- Valve block joining a 30 mL hand pump to a GL45 bottle; screwed on by hand. Heights from its underside; X points to the spout, angles run anticlockwise from X.
- Below: thread ring, 49.6 mm across, 23 mm high; bottle rim at 20.6 mm. Air must enter the bottle.
- Inlet valve: M12 x 1 from below, on a 10 mm washer at 40.5 mm.
- Floor, 43.5 mm: glass of 22 mm bore on a 24 x 2 O-ring, held by an M40 x 1.5 nut. The flat piston lands here, leaving under 0.1 mL.
- Outlet, 34.5 mm: 10 mm barrel, washer at X 18; side fins 2.4 mm wide, 11.4 mm across; M14 x 1 union nut, 17.5 mm across, from X 30.5.
- Housing, 49 mm: bore 47.3 mm; two 20° lugs, 6 mm high, 44.4 mm across, turn 30° to end at 132° and 312°. M4 screw at 180°, 55 mm.
- 1.3 bar; 50 N pull; water, ethanol; 15-40 °C; 10,000 a year.

The block needs threads on two axes and must stand water and ethanol, so I mould it in PP with slides and unscrewing cores. The outlet port is then drilled, which gives its washer a flat floor.

- **Floor:** 3 mm thick, and 2.6 mm under the seal's groove. The 1.6 mm groove squeezes the 2 mm O-ring by a fifth.
- **Pads:** three, 0.2 mm high, keep the piston off the floor. At most 380 x 0.2 = 76 mm³ stays under it.
- **Outlet riser:** 3.2 mm wide, 9.2 mm from the axis. That puts it 0.2 mm inside the glass bore and 1.6 mm clear of the inlet port.
- **Outlet nipple:** two keyways take the fins, so the spout cannot twist. The collar round it leaves the nut 4 mm to tighten.
- **Bayonet:** ramps in the slots drop about 0.3 mm and draw the housing down. A 4.3 mm pocket takes the screw's tip.
- **Vent:** a 2 mm hole at the back, above the bottle's rim.
- **Grip:** twelve fields of grooves, 0.4 mm deep.

The model, in build123d:

```python
"""Base. Valve block. stock: left in the outlet port for the drill."""

from math import radians, tan
from build123d import *

DRAFT = 0.5
TAPER = tan(radians(DRAFT))
UP = (Align.CENTER, Align.CENTER, Align.MIN)
BORE = 22
BASE_R, BASE_H, BAND, KNURL_TOP = 27, 49, 9, 45
FIELDS, GROOVES, GROOVE_DEPTH = 12, 6, 0.4  # grip
OUTLET_Z, BOSS_D, BOSS_X, RECESS_R, RECESS_H = 34.5, 20.5, 31, 9, 4.5
LAND_IN = 16.5
INSERT_R = 24.8
INSERT_H = 23
FLOOR, DECK, RISER_X, PASSAGE, VENT, PAD_H, SKIRT_R = 43.5, 3, 9.2, 3.5, 2, 0.2, 24
SPIGOT_R = 23.5
SPIGOT_H = 12
GLAND_D = 40
ORING_D, ORING_CORD, ORING_GROOVE = 24, 2, 1.6  # metric O-ring 24 x 2, squeezed by a fifth
BAYONET_AT, BAYONET_ARC, BAYONET_TURN, BAYONET_H, BAYONET_R, BAYONET_RAMP = 112, 20, 30, 6, 22.2, 0.4
LOCK_D, LOCK_L, LOCK_Z, LOCK_TIP_R = 4, 6, 6, 21.5  # set screw ISO 4026 M4 x 6
PORT_D = 12
PORT_DEPTH = 13
PORT_THREAD = 11.5
INLET_FLOOR = FLOOR - DECK
UNION_D = 14
UNION_X = 40
UNION_BORE = 10.2
FIN_W = 2.4
FIN_R = 5.7
FIN_H = 11.5
WASHER_D = 10


def revolved(points, start=0, arc=360):
    """An outline of (r, z) turned about Z through arc degrees from start."""
    with BuildPart() as body:
        with BuildSketch(Plane.XZ.rotated((0, 0, start))):
            Polygon(*points, align=None)
        revolve(axis=Axis.Z, revolution_arc=arc)
    return body.part


def sector(r0, r1, z0, z1, start=0, arc=360):
    return revolved([(r0, z0), (r1, z0), (r1, z1), (r0, z1)], start, arc)


def vee(r, z0, z1, width, depth, lean=0):
    """A V-groove on +X with its root at r, opening outward (inward if depth is negative); lean moves its top outward."""
    with BuildPart() as groove:
        with BuildSketch(Plane.XY.offset(z0)):
            Polygon((r, 0), (r + 1.1 * depth, -0.55 * width), (r + 1.1 * depth, 0.55 * width), align=None)
        extrude(amount=z1 - z0, dir=(tan(radians(lean)), 0, 1))
    return groove.part


def shoulder_pocket():
    """Cores the base from above over the outlet port; the housing's foot covers it"""
    with BuildPart() as pocket:
        add(revolved([(SPIGOT_R, FLOOR - 2), (SPIGOT_R + 1.4, FLOOR - 2), (SPIGOT_R + 1.6, BASE_H + SPIGOT_H), (SPIGOT_R - 0.2, BASE_H + SPIGOT_H)]))
        with BuildSketch(Plane.XY.offset(FLOOR - 2)), Locations((SPIGOT_R, 0)):
            Rectangle(10, UNION_BORE + 1)
        extrude(amount=BASE_H, taper=-1, mode=Mode.INTERSECT)
    return pocket.part


stock = 0

top, ceiling, mouth = BASE_H + SPIGOT_H, FLOOR - DECK, INLET_FLOOR - PORT_DEPTH
under_seal, port_r, web = ceiling - 1.2, PORT_D / 2, UNION_BORE / 2 + 2.5
with BuildPart() as base:
    with BuildSketch(Plane.XZ) as section:
        Polygon((INSERT_R, 0), (BASE_R - 0.5, 0), (BASE_R, 0.5), (BASE_R, BASE_H - 0.5), (BASE_R - 0.5, BASE_H),
                (SPIGOT_R, BASE_H), (SPIGOT_R, top - 0.6), (SPIGOT_R - 0.6, top), (GLAND_D / 2, top), (GLAND_D / 2, FLOOR),
                (2, FLOOR), (2, INLET_FLOOR), (WASHER_D / 2 + 0.1, INLET_FLOOR), (WASHER_D / 2 + 0.3, mouth + PORT_THREAD), (port_r, mouth + PORT_THREAD),
                (port_r, mouth), (port_r + 2.8, mouth), (port_r + 3, under_seal), (LAND_IN - 1, under_seal), (LAND_IN + 0.5, ceiling),
                (SKIRT_R - 0.2, ceiling), (SKIRT_R, INSERT_H), (INSERT_R - INSERT_H * TAPER, INSERT_H), align=None)
        fillet(section.vertices().filter_by(lambda v: v.Y == under_seal), 1)
    revolve(axis=Axis.Z)
    add(revolved([(GLAND_D / 2 + 2, ceiling), (SKIRT_R - 0.2, ceiling), (SKIRT_R - 0.3, BASE_H - DECK), (GLAND_D / 2 + 2.1, BASE_H - DECK)], 22, 316),
        mode=Mode.SUBTRACT)  # coring under the shoulder
    groove = vee(BASE_R - GROOVE_DEPTH, BAND, KNURL_TOP, 1.1, GROOVE_DEPTH)
    add([groove.rotate(Axis.Z, 360 / FIELDS * f + 2.9 * (g - (GROOVES - 1) / 2)) for f in range(FIELDS) for g in range(GROOVES)], mode=Mode.SUBTRACT)
    # Webs round the outlet port and its passage
    for half, x0, x1 in ((web, LAND_IN - 1, SKIRT_R + 0.5), (4, port_r + 1, LAND_IN)):
        with BuildSketch(Plane.YZ.offset(x0)):
            with BuildLine():
                Polyline((-half, OUTLET_Z), (-half - 0.2, ceiling + 1), (half + 0.2, ceiling + 1), (half, OUTLET_Z))
                ThreePointArc((half, OUTLET_Z), (0, OUTLET_Z - half), (-half, OUTLET_Z))
            make_face()
        extrude(amount=x1 - x0)
    with Locations(Plane((SKIRT_R, 0, OUTLET_Z), z_dir=(1, 0, 0))):
        Cone(BOSS_D / 2 + 0.2, BOSS_D / 2, BOSS_X - SKIRT_R, align=UP)
    fillet(base.faces().sort_by(Axis.X)[-1].edges(), 0.6)
    add(shoulder_pocket(), mode=Mode.SUBTRACT)
    # The boss is a collar round the outlet nut; inside it stands the union's nipple with two keyways
    port, union_r = Pos(0, 0, OUTLET_Z) * Rot(0, 90, 0), UNION_D / 2
    add(port * revolved([(union_r, BOSS_X - RECESS_H), (RECESS_R - 0.1, BOSS_X - RECESS_H), (RECESS_R, BOSS_X), (union_r, BOSS_X)]), mode=Mode.SUBTRACT)
    add(port * revolved([(0, BOSS_X), (union_r, BOSS_X), (union_r, UNION_X - 0.6), (union_r - 0.6, UNION_X), (0, UNION_X)]))
    with Locations(port * Pos(0, 0, UNION_X)):
        Hole(UNION_BORE / 2 - stock, UNION_X - BOSS_X + PORT_DEPTH - stock)
        Hole(PASSAGE / 2, UNION_X - RISER_X + PASSAGE / 2)
    with BuildSketch(Plane(port).offset(UNION_X)):
        Circle(FIN_R + 0.1)
        Rectangle(FIN_W + 0.15, UNION_D, mode=Mode.INTERSECT)
    extrude(amount=-FIN_H, mode=Mode.SUBTRACT)
    # Outlet riser, vent, O-ring groove and the three pads that the piston lands on
    with Locations((RISER_X, 0, OUTLET_Z)):
        Cylinder(PASSAGE / 2 - 0.15, FLOOR - OUTLET_Z, align=UP, mode=Mode.SUBTRACT)
    with Locations(Plane((-BASE_R, 0, OUTLET_Z), z_dir=(1, 0, 0))):
        Cylinder(VENT / 2, BASE_R - SKIRT_R + 1, align=UP, mode=Mode.SUBTRACT)
    add(sector(ORING_D / 2 - 0.4, ORING_D / 2 + ORING_CORD + 0.2, FLOOR - ORING_GROOVE, FLOOR), mode=Mode.SUBTRACT)
    with Locations((0, 0, FLOOR)), PolarLocations(BORE / 2 - 3, 3, 60):
        Cylinder(2, PAD_H, align=UP)
    # Bayonet slots, whose ramps draw the housing down as it turns anticlockwise, and the lock screw's pocket
    roof, entry = BASE_H + BAYONET_H, BAYONET_AT - BAYONET_TURN
    with BuildPart(mode=Mode.PRIVATE) as slot:
        with BuildSketch(Plane.YZ.rotated((0, 0, BAYONET_AT))):
            Polygon((-5, BASE_H), (10, BASE_H), (10, roof), (2, roof), (-5, roof + BAYONET_RAMP), align=None)
        extrude(amount=BASE_R)
        add(sector(BAYONET_R - 0.15, SPIGOT_R + 1, BASE_H, top, entry, BAYONET_TURN + BAYONET_ARC), mode=Mode.INTERSECT)
        add(sector(BAYONET_R - 0.15, SPIGOT_R + 1, BASE_H, top, entry - 2, BAYONET_ARC + 4))
    with PolarLocations(0, 2):
        add(slot.part, mode=Mode.SUBTRACT)
    with Locations(Plane((-LOCK_TIP_R, 0, BASE_H + LOCK_Z), z_dir=(-1, 0, 0))):
        Cylinder(LOCK_D / 2 + 0.15, LOCK_L, align=UP, mode=Mode.SUBTRACT)

result = base.part
```
